The fork-shaped body of a robot's wrist holds the swinging hand and its gears. 400 a year.

Datum: wrist centre; x forward, y toward the hand's reducer.
- Roll reducer, x = −400: 184 mm spigot, 4 deep; nine M12 screws in threes on a 144 circle.
- Input shaft along x: bearing pair 80 × 42 from x = −400.
- Two shafts along y, at x = −287.5 and −200: bearing pairs 80 × 42, inward from y = −125.
- Hand's pivot along y at x = 0: bearing 150 × 24 from y = −125, then a 140 mm seal.
- Idler pin, 16 mm, at x = −100; gear cover on y = −125, 13 M8 screws and two 12 mm dowels.
- Under the cover, a 2.5 mm plate on y = −125 keeps the cross shafts' bearings in, with four M5 screws.
- Zeroing gauge on the arm: with the roll axis at 0°, its feeler meets a V notch, 8 long and 3 deep, at x = −394, y = 119.
- The hand enters from +y. A separate side piece then closes y = 142 with six M12 screws.
- The hand swings ±120°, sweeping 147 mm, and meets two buffers with M8 studs.
- Bending at x = −400: 5 kNm. Oil inside; 5 to 40 °C outside.

Seven bearings must keep their places in one body full of oil, so it is one casting. In aluminium the 150 mm seat would grow about 0.06 mm more than its steel bearing over 40 K; ductile iron stays with it. Cores form the gear room and the pivot's eye.

Strength doesn't set the walls. The box section behind the hand is about 240 mm high, and 5 kNm gives only a few MPa. The bearings and the gear room set its size.

Only one side of the fork is cast on. The other ends in a flat face at y = 142, with two dowels, so the hand can go in sideways.

The two cross shafts lie 87.5 mm apart, which leaves 7.5 mm of iron between their 80 mm seats. All seats on that side open to the cover face and are bored from there in one set-up, which keeps the gear centres true.

The fork's root stands about 149 mm from the pivot, 2 mm clear of the hand. Its slanted flanks carry the buffers.

The model, in build123d:

```python
"""Wrist body. A4 is the roll axis, along x; A5 is the hand's pivot, along y; A6 is the tool flange's axis, in the hand."""

import math
from bisect import bisect
from collections import namedtuple
from functools import cache
from itertools import accumulate
from build123d import *

LINK_LENGTH = 1300
HAND_LENGTH = 290
LIMITS = {"A1": (-185, 185), "A2": (-130, 20), "A3": (-100, 144), "A4": (-350, 350), "A5": (-120, 120), "A6": (-350, 350)}
STOCK = 4  # machining stock on castings
DRAFT = 1.5
LEAD_IN = 0.5
PILOT = 4  # depth of a centring recess
BACK_CUT = 12  # width of the cut behind a flange
SEAL_LEAD = 1.2
PITCH = {3: 0.5, 4: 0.7, 5: 0.8, 6: 1, 8: 1.25, 10: 1.5, 12: 1.75, 16: 2, 20: 2.5}
FINE = 1.5  # pitch of plugs, glands and fittings
Bolts = namedtuple("Bolts", "size count circle")
Reducer = namedtuple("Reducer", "flange case carrier bore length discs front seat case_bolts carrier_bolts ratio")
ROLL_REDUCER = Reducer(282, 220, 184, 50, 135, 75, 17, 85, Bolts(10, 20, 258), Bolts(12, 9, 144), 121)
BEND_REDUCER = Reducer(250, 204, 170, 36, 92, 55, 14, 34, Bolts(8, 16, 232), Bolts(10, 16, 140), 92)
OVERRUN = 2
TRAIL_RIM = 576
ZERO_REACH = 60
NOTCH_LENGTH = 8
NOTCH_DEPTH = 3
ZERO_LUG_AT = 70
ROLL_FACE, COVER_FACE, SIDE_INNER, BEND_FACE = -400, -125, -86, 146
CHEEK_FACE = BEND_FACE - PILOT
WRIST_ROWS = [(ROLL_FACE - 8, -118, 118, -118, 118, 2, 0), (-385, -119, 120, -120, 120, 2, 0), (-335, -121, 132, -127, 127, 2.8, 0), (-270, -120, 137, -128, 128, 3.6, 0), (-140, -118, 137, -120, 120, 3.6, 0)]
SWING_ROOT, SWING_FLANK = [(-151, -26), (-149, 0), (-151, 26)], (-30, 97)  # the flanks of the fork's root carry the buffers of A5
BEND_STOP_RADIUS = 165
BEND_STOP_OFFSET = 111.5
BEND_BUFFER_THICK = 12
MITRE_ROOM = [(-342, -72, 20), (-225, -72, 30), (-159, -24, 30), (-159, 24, 30), (-225, 72, 30), (-342, 72, 20)]
SIDE_RADIUS, SIDE_REAR, SIDE_BEVEL = 113, -368, 20
COVER_SCREWS = [(x, z) for x in (0, -82, -164, -246) for z in (-95, 95)] + [(67, -67), (95, 0), (67, 67), (-336, -62), (-336, 62)]
COVER_DOWELS = [(-205, -95), (-41, 95)]
CHEEK_SCREWS = [(x, side * z) for x, z in ((-222, 92), (-270, 93), (-312, 88)) for side in (-1, 1)]
CHEEK_DOWELS = [(-246, -93), (-246, 93)]
BEND_SEAT = BEND_FACE - BEND_REDUCER.seat
HAND_FACE = 236  # A6 carrier
MODULE = 2.5
SIDE_TEETH = 40
SIDE_PINION_TEETH = 30
IDLER_X = -MODULE * SIDE_TEETH
CROSS_X = (2 * IDLER_X - MODULE * (SIDE_TEETH + SIDE_PINION_TEETH) / 2, 2 * IDLER_X)  # cross shafts of A5 and A6
MITRE_CORE = 64
MITRE_LIP = 73
Bearing = namedtuple("Bearing", "bore outside width")
BEARINGS = {"6307": Bearing(35, 80, 21), "6011": Bearing(55, 90, 18), "6020": Bearing(100, 150, 24), "6202": Bearing(15, 35, 11), "22310": Bearing(50, 110, 40),
            "6012": Bearing(60, 95, 18), "6708": Bearing(40, 50, 6), "6705": Bearing(25, 32, 4)}
MITRE_BEARING, HUB_BEARING, SUPPORT_BEARING, IDLER_BEARING, PIVOT_BEARING, STEADY_BEARING, *_ = BEARINGS.values()
MITRE_PAIR = 2 * MITRE_BEARING.width
SIDE_RETAINER_SCREWS = [(x, side * z) for x, z in ((-204, 61), (-294, 52)) for side in (-1, 1)]
FLANGE_NECK = 220


def on_x(x, way=1, y=0, z=0):
    return Plane((x, y, z), (0, 1, 0), (way, 0, 0))


def on_y(y, way=1, x=0, z=0):
    return Plane((x, y, z), (1, 0, 0), (0, way, 0))


def polar(radius, degrees):
    return radius * math.cos(math.radians(degrees)), radius * math.sin(math.radians(degrees))


def grid(long, wide, u=0, v=0):
    return [(u + a * long / 2, v + b * wide / 2) for a, b in ((-1, -1), (1, -1), (1, 1), (-1, 1))]


def oblong(long, wide, radius=0, u=0, v=0):
    return [(*corner, radius) for corner in grid(long, wide, u, v)]


def strokes(corners):
    """The lines (start, end) and arcs (start, middle, end) of a closed outline."""
    bends = []
    for before, here, after in zip(corners[-1:] + corners[:-1], corners, corners[1:] + corners[:1]):
        spot, radius = Vector(*here[:2]), here[2] if len(here) > 2 else 0
        back, on = (Vector(*before[:2]) - spot).normalized(), (Vector(*after[:2]) - spot).normalized()
        if radius:
            half = math.acos(back.dot(on)) / 2
            leg = radius / math.tan(half)
            bends.append((spot + back * leg, spot + (back + on).normalized() * (radius / math.sin(half) - radius), spot + on * leg))
        else:
            bends.append((spot,))
    out = []
    for bend, following in zip(bends, bends[1:] + bends[:1]):
        out += [bend] * (len(bend) == 3) + [(bend[-1], following[0])] * ((bend[-1] - following[0]).length > 1e-6)
    return out


def outline(corners, at=Plane.XY):
    edges = [(Edge.make_line if len(stroke) == 2 else Edge.make_three_point_arc)(*map(at.from_local_coords, stroke)) for stroke in strokes(corners)]
    return Face(Wire(edges))


def inset(corners, gap):
    """The outline drawn in by gap all round."""
    spots = [Vector(*c[:2]) for c in corners]
    sense = math.copysign(1, sum(a.cross(b).Z for a, b in zip(spots, spots[1:] + spots[:1])))
    out = []
    for before, here, after, corner in zip(spots[-1:] + spots[:-1], spots, spots[1:] + spots[:1], corners):
        a, b = (Vector(0, 0, sense).cross(way.normalized()) for way in (here - before, after - here))
        spot = here + (a + b) * (gap / (1 + a.dot(b)))
        radius = corner[2] if len(corner) > 2 else 0
        out.append((spot.X, spot.Y, radius and max(radius - math.copysign(1, sense * a.cross(b).Z) * gap, radius / 5)))
    return out


def turned(profile, at=Plane.XY, mode=Mode.ADD):
    """Revolves a profile (radius, height) about the normal of at."""
    revolve(outline(profile, Plane(at.origin, at.x_dir, -at.y_dir)), Axis(at.origin, at.z_dir), mode=mode)


def ring(outside, inside, low, high, at=Plane.XY, mode=Mode.ADD):
    turned([(inside / 2, low), (outside / 2, low), (outside / 2, high), (inside / 2, high)], at, mode)


def prism(corners, low, high, at=Plane.XY, mode=Mode.ADD):
    extrude(outline(corners, at.offset(low)), high - low, dir=at.z_dir, mode=mode)


def crowned(corners, levels, at=Plane.XY, mode=Mode.ADD, ruled=False):
    """Lofts an outline through levels (height, inset)."""
    loft([outline(inset(corners, gap), at.offset(height)) for height, gap in levels], ruled=ruled, mode=mode)


def section(x, y0, y1, z0, z1, n, mid, slope):
    """The outline across X at x: y0 to y1 wide at height mid, z0 to z1 high. n: 2 an ellipse, 6 nearly square. Both halves lean in from mid by slope."""
    y, half, edges = (y0 + y1) / 2, (y1 - y0) / 2, []
    for high, power in zip((z1 - mid, z0 - mid), n):
        lean = min(slope * abs(high), 0.6 * half)
        turns = [k * math.pi / 400 for k in range(401)]
        rise = [abs(math.sin(t)) ** (2 / power) if 0 < k < 400 else 0 for k, t in enumerate(turns)]
        fine = [Vector(x, y + (half - lean * r) * math.copysign(abs(math.cos(t)) ** (2 / power), math.cos(t)), mid + high * r) for t, r in zip(turns, rise)]
        run = [0, *accumulate((b - a).length for a, b in zip(fine, fine[1:]))]
        spots = [(bisect(run, s := run[-1] * k / 12) - 1, s) for k in range(1, 12)]
        points = [fine[0], *(fine[i] + (fine[i + 1] - fine[i]) * ((s - run[i]) / (run[i + 1] - run[i])) for i, s in spots), fine[-1]]
        ways = [Vector(0, -lean, way * high).normalized() * (run[-1] / 12) for way in (1, -1)]
        edges.append(Edge.make_spline(points, ways, parameters=list(range(13)), scale=False))
    return Wire(edges)


def even(rows, count=14):
    """Rows at even steps, on curves that pass through the given ones and never overshoot them."""
    flat = [(*r[:5], *(r[5] if isinstance(r[5], tuple) else (r[5], r[5])), r[6]) for r in rows]
    steps = [math.hypot(b[0] - a[0], max(abs(v - u) for u, v in zip(a[1:5], b[1:5]))) for a, b in zip(flat, flat[1:])]
    rates = [[(v - u) / h for u, v in zip(a, b)] for a, b, h in zip(flat, flat[1:], steps)]
    slopes = [rates[0], *([2 * p * q / (p + q) if p * q > 0 else 0 for p, q in zip(a, b)] for a, b in zip(rates, rates[1:])), rates[-1]]
    out = []
    for i in range(count):
        s, k = i * sum(steps) / (count - 1), 0
        while k < len(steps) - 1 and s > steps[k]:
            s, k = s - steps[k], k + 1
        t, h = s / steps[k], steps[k]
        r = [(1 + 2 * t) * (1 - t) ** 2 * a + t * (1 - t) ** 2 * h * p + t * t * (3 - 2 * t) * b + t * t * (t - 1) * h * q for a, b, p, q in zip(flat[k], flat[k + 1], slopes[k], slopes[k + 1])]
        out.append((*r[:5], (r[5], r[6]), r[7]))
    return out


def flowing(rows, at=Plane.XY, wall=0, mode=Mode.ADD):
    """A smooth body along X through rows; with wall, the room inside it."""
    if wall:
        near = [(rows[max(k - 1, 0)], rows[min(k + 1, len(rows) - 1)]) for k in range(len(rows))]
        rows = [(r[0], *(r[i] + wall * math.hypot(1, (b[i] - a[i]) / (b[0] - a[0])) * (1 if i % 2 else -1) for i in range(1, 5)), *r[5:]) for r, (a, b) in zip(rows, near)]
    add(Solid.make_loft([at * section(*r, math.tan(math.radians(DRAFT))) for r in even(rows)]), mode=mode)


Feature = namedtuple("Feature", "kind name at spots size depth rough")
CENTRE = [(0, 0)]


def faced(name, at, across, hole=0, stock=STOCK):
    """A round face, skimmed down to its plane."""
    return Feature("face", name, at, CENTRE, across, stock, hole)


def padded(name, at, long, wide, spots=CENTRE, stock=STOCK):
    """An oblong face, skimmed down to its plane."""
    return Feature("pad", name, at, spots, (long, wide), stock, 0)


def bored(name, at, across, depth, rough=0, spots=CENTRE):
    """A seat with a flat floor and a lead-in; rough is the hole that is there before."""
    return Feature("bore", name, at, spots, across, depth, rough)


def drilled(name, at, spots, across, depth, point=140):
    return Feature("drill", name, at, spots, across, depth, point)


def reamed(name, at, spots, across, depth):
    return Feature("ream", name, at, spots, across, depth, across - 0.3)


def tapped(name, at, spots, size, depth, pitch=None):
    return Feature("tap", name, at, spots, size, depth, size - (pitch or PITCH[size]))


def pilot_depth(kind, size, depth, rough):
    """How deep the drill goes ahead of a tap or reamer."""
    return depth + (3 * (size - rough) if kind == "tap" else 2)


def drill_point(across, angle=140):
    return across / 2 / math.tan(math.radians(angle / 2))


@cache
def cutter(kind, size, depth, rough):
    """What a feature takes away at one spot."""
    with BuildPart() as room:
        if kind == "pad":
            prism(oblong(*size), 0, depth + 2)
        elif kind in ("pocket", "gap"):
            prism(oblong(*size), -depth, 1)
        elif kind == "groove":
            for more, mode in ((rough, Mode.ADD), (-rough, Mode.SUBTRACT)):
                prism(oblong(size[0] + more, size[1] + more, size[2] + more / 2), -depth, 1, mode=mode)
        elif kind == "arc":
            radius, span = size
            with BuildSketch() as slot:
                SlotArc(Edge.make_three_point_arc(*(polar(radius, side * span / 2) for side in (-1, 0, 1))), rough)
            extrude(slot.sketch, depth, dir=(0, 0, -1))
        elif kind in ("face", "sink"):
            ring(size, 0, 0, depth + 2 * (kind == "face"))
        elif kind == "bore":
            turned([(0, -depth), (size / 2, -depth), (size / 2, -LEAD_IN), (size / 2 + LEAD_IN, 0), (0, 0)])
        elif kind == "spigot":
            turned([(size / 2, -depth), (rough / 2 + 1, -depth), (rough / 2 + 1, 0), (size / 2 - LEAD_IN, 0), (size / 2, -LEAD_IN)])
        elif kind == "lead":
            turned([(0, -depth), (size / 2, -depth), (size / 2 + SEAL_LEAD, 0), (0, 0)])
        elif kind == "back":
            ring(*(rough + 2, size) if rough > size else (size, 0), -depth - BACK_CUT, -depth)
        elif kind == "notch":
            prism([(0, -depth), (depth + 2, 2), (-depth - 2, 2)], -size / 2, size / 2, on_x(0))
            for end in (-size / 2, size / 2):
                revolve(outline([(0, -depth), (0, 2), (math.copysign(depth + 2, -end), 2)], on_x(end)), Axis((end, 0, 0), (0, 0, 1)), 180)
        elif kind == "drill":
            turned([(0, -depth - drill_point(size, rough)), (size / 2, -depth), (size / 2, 1), (0, 1)])
        else:
            core, deep = rough, pilot_depth(kind, size, depth, rough)
            turned([(0, -deep - drill_point(core)), (core / 2, -deep), (core / 2, -depth), (size / 2, -depth), (size / 2, 1), (0, 1)])
    return room.part.solid()


def machine(features):
    """Cuts the features into the piece that is being built."""
    rooms = [cutter(f.kind, f.size, f.depth, f.rough).moved(f.at.location * Pos(*spot)) for f in features for spot in f.spots]
    add(rooms, mode=Mode.SUBTRACT)


def outward(point, way):
    return Plane(origin=point, z_dir=way)


def beside(centre, radius, degrees):
    """A seat at radius from a crosswise axis, looking to +y; its x points away from the axis."""
    out_x, out_z = polar(1, degrees)
    return Plane(Vector(centre) + Vector(out_x, 0, out_z) * radius, (out_x, 0, out_z), (0, 1, 0))


NOTCHES = {"A1": Plane(Rot(0, 0, ZERO_LUG_AT) * Pos(312, 0, TRAIL_RIM)), "A2": beside((0, -ZERO_REACH, 0), 292, 54), "A3": beside((LINK_LENGTH, -150, 0), 266, 170),
           "A4": on_y(119, 1, ROLL_FACE + 6), "A5": beside((0, BEND_SEAT, 0), 138, 180), "A6": Plane(Pos(FLANGE_NECK / 2, 0, HAND_FACE - HAND_LENGTH - PILOT) * Rot(0, 145, 0))}


def radial(centre, radius, degrees, way):
    """The face of a stop at radius from a crosswise axis; degrees rise from +x to +z, and the face looks that way round (1) or back (-1)."""
    out_x, out_z = polar(1, degrees)
    return Plane(Vector(centre) + Vector(out_x, 0, out_z) * radius, (out_x, 0, out_z), (-way * out_z, 0, way * out_x))


BEND_BUFFERS = [radial((0, 0, 0), BEND_STOP_RADIUS, limit - way * OVERRUN, way).offset(-BEND_STOP_OFFSET - BEND_BUFFER_THICK) for limit, way in zip(LIMITS["A5"], (1, -1))]


def side_outline(radius=SIDE_RADIUS):
    """The long side of the wrist: round about A5, blunt at the rear."""
    return [(radius, -radius, radius - 0.5), (radius, radius, radius - 0.5), (SIDE_REAR + 22, radius, 72), (SIDE_REAR - 4, 0, 200), (SIDE_REAR + 22, -radius, 72)]


@cache
def wrist_skin():
    with BuildPart() as skin:
        flowing(WRIST_ROWS)
        prism(side_outline(), 70, CHEEK_FACE + STOCK, on_y(0))
        flank = [(x, z) for x, _, z in (BEND_BUFFERS[1].from_local_coords((along, 0)) for along in SWING_FLANK)] + [(200, 156)]
        prism(SWING_ROOT + flank + [(x, -z) for x, z in flank[::-1]], -200, 200, on_y(0), Mode.SUBTRACT)
        crowned(side_outline(), [(-SIDE_INNER, SIDE_BEVEL), (SIDE_BEVEL - SIDE_INNER, 0), (STOCK - COVER_FACE, 0)], on_y(0, -1), ruled=True)
    return skin.part


@cache
def wrist_cores():
    with BuildPart() as room:
        prism(MITRE_ROOM, -68, CHEEK_FACE + 60, on_y(0))
        ring(MITRE_CORE, 0, ROLL_FACE - 60, -330, on_x(0))
        for x in CROSS_X:
            ring(MITRE_CORE, 0, 60, 50 - COVER_FACE, on_y(0, -1, x))
    with BuildPart() as eye:
        ring(130, 0, 40, 50 - COVER_FACE, on_y(0, -1))
    return room.part, eye.part


def cast(skin, cores, features):
    add(skin)
    for core in cores:
        add(core, mode=Mode.SUBTRACT)
    machine(features)


def oil_port(at, reach, step=0):
    """For a DIN 906 M18x1.5 plug. A long way keeps the size of the thread's core as far as step."""
    wide = [drilled("oil way", at, CENTRE, 18 - FINE, step, 118)] if step else []
    return [*wide, drilled("oil way", at.offset(-step), CENTRE, 12, reach - step), tapped("oil plug", at, CENTRE, 18, 14, FINE)]


def zero_notch(axis):
    return Feature("notch", f"{axis} zero notch", NOTCHES[axis], CENTRE, NOTCH_LENGTH, NOTCH_DEPTH, 0)


def mitre_seat(at, lip, spots=CENTRE):
    return [bored("mitre bearing seat H7", at, MITRE_BEARING.outside, MITRE_PAIR, MITRE_CORE, spots), bored("bearing shoulder", at.offset(-MITRE_PAIR), MITRE_LIP, lip, MITRE_CORE, spots)]


GEAR_SIDE = on_y(COVER_FACE, -1)
ROLL_BOLTS = [polar(ROLL_REDUCER.carrier_bolts.circle / 2, post + step) for post in (60, 180, 300) for step in (-17, 0, 17)]  # through the carrier's posts
WRIST_OIL = [outward((-262, 10, side * 129), (0, 0, side)) for side in (1, -1)]
WRIST_FEATURES = [
    padded("cheek face", on_y(CHEEK_FACE, 1, -255), 250, 250),
    tapped("cheek screws", on_y(CHEEK_FACE), CHEEK_SCREWS, 12, 23),
    reamed("cheek dowels", on_y(CHEEK_FACE), CHEEK_DOWELS, 12, 14),
    padded("cover face", on_y(COVER_FACE, -1, -128), 500, 250),
    *mitre_seat(GEAR_SIDE, 17, [(x, 0) for x in CROSS_X]),
    bored("support bearing seat H7", GEAR_SIDE, SUPPORT_BEARING.outside, SUPPORT_BEARING.width, 130),
    bored("shaft seal seat H8", GEAR_SIDE.offset(-SUPPORT_BEARING.width), 140, 20, 130),
    reamed("idler stud", GEAR_SIDE, [(IDLER_X, 0)], 16, 26),
    tapped("retainer screws", GEAR_SIDE, SIDE_RETAINER_SCREWS, 5, 12),
    tapped("cover screws", GEAR_SIDE, COVER_SCREWS, 8, 15),
    reamed("cover dowels", GEAR_SIDE, COVER_DOWELS, 12, 15),
    faced("rear face", on_x(ROLL_FACE - PILOT, -1), 250, 60),
    bored("A4 carrier recess H7", on_x(ROLL_FACE - PILOT, -1), ROLL_REDUCER.carrier, PILOT, MITRE_CORE),
    *mitre_seat(on_x(ROLL_FACE, -1), 18),
    tapped("A4 carrier screws", on_x(ROLL_FACE, -1), ROLL_BOLTS, 12, 28),
    zero_notch("A4"),
    *[tapped("buffer stud", seat, CENTRE, 8, 11) for seat in BEND_BUFFERS],
    *[feature for port in WRIST_OIL for feature in oil_port(port, 60)],
]

with BuildPart() as piece:
    cast(wrist_skin(), wrist_cores(), WRIST_FEATURES)

result = piece.part
```
